The user of a robot vacuum changes the filter through an opening in the top of the dirt bin. This part closes that opening airtight and comes out by hand, without tools.

Datum: ground under the robot's centre, y to the rear, z up; mm.

- Opening: x −62 to 22, y 45.4 to 75, corners of radius 1, in a plate from z 70 to 71.6
- Filter below it: y 46 to 56, top at z 67.9; it must not rise
- Robot's lid above: underside at z 75.4
- A grip on the bin's top takes x ±15, y 84 to 86
- Vacuum in the bin: up to 15 kPa while the dock empties it
- Opened some hundred times; 300,000 a year

Vacuum helps here: 15 kPa on 84 × 29.6 mm presses the hatch in with 37 N. It needs no latch, only a rim to rest on and a fit that holds when the fan is off. A plug of soft TPU does both and seals without a gasket.

The 2 mm top overlaps the opening by 2 mm all round. Below it, the plug is 0.5 mm oversize on each side and tapers by 8 degrees to the size of the opening, so it starts easily and then grips. It ends 0.3 mm above the filter and keeps it down.

The plug is hollow from below, which lets its wall give. Three cross ribs carry the suction over the short span; how far they sag onto the filter is to be tested. A tab 20 mm wide reaches 8 mm past the edge. It lies 0.8 mm above the bin's top, so a fingernail gets under it and lifts it for the finger.

CAD program (build123d, mm):

```python
"""Bin hatch. A soft plug with a tab to peel it out by.."""

from build123d import *

WALL, THIN = 2.0, 1.6  # shells; inner housings
DRAFT = 0.6  # degrees
BIN_STEP = 46
BIN_TOP = 70
FILTER_Z = (BIN_STEP + THIN, BIN_TOP - 2.1)
HATCH = (-62, 22, 45.4, 75)  # over the filter and the inlet


def rect(x0, x1, y0, y1, r=0, grow=0):
    with BuildSketch() as s:
        with Locations(((x0 + x1) / 2, (y0 + y1) / 2)):
            size = abs(x1 - x0) + 2 * grow, abs(y1 - y0) + 2 * grow
            RectangleRounded(*size, r + grow) if r and r + grow > 0 else Rectangle(*size)
    return s.sketch


def tiles(w, h, spots, r=0):
    """Rectangles at (x, y) or (x, y, angle)."""
    with BuildSketch() as s:
        with Locations(*[Location((*spot[:2], 0), (0, 0, sum(spot[2:]))) for spot in spots]):
            RectangleRounded(w, h, r) if r else Rectangle(w, h)
    return s.sketch


def prism(sketch, z0, z1, draft=DRAFT, on=Plane.XY, r=0):
    """The sketch, extruded from z0 to z1 along the plane's normal; it narrows by the draft toward z1, where r rounds its edge."""
    with BuildPart() as form:
        extrude(sketch, amount=abs(z1 - z0), dir=(0, 0, 1), taper=draft)
        if r:
            fillet(form.edges().group_by(Axis.Z)[-1], r)
    return on.offset(z0).location * (form.part if z1 > z0 else form.part.mirror(Plane.XY))


def rise(sketch, z0, z1, draft=DRAFT, on=Plane.XY, r=0):
    add(prism(sketch, z0, z1, draft, on, r))


def pocket(sketch, z0, z1, draft=DRAFT, on=Plane.XY, r=0):
    add(prism(sketch, z0, z1, draft, on, r), mode=Mode.SUBTRACT)


z = BIN_TOP + THIN
ribs = tiles(THIN, 60, [((HATCH[0] + HATCH[1]) / 2 + dx, HATCH[2] + 20) for dx in (-21, 0, 21)])
with BuildPart() as p:
    rise(rect(*HATCH, 1, 2), z, z + WALL, 0)
    rise(rect(-50, -30, HATCH[3], HATCH[3] + 10, 2), z + 0.8, z + WALL, 0)
    rise(rect(*HATCH, 1, 0.5), z, FILTER_Z[1] + 0.3, 8)
    pocket(rect(*HATCH, 2, -1.4) - ribs, FILTER_Z[1] + 0.3, z)

result = p.part
```
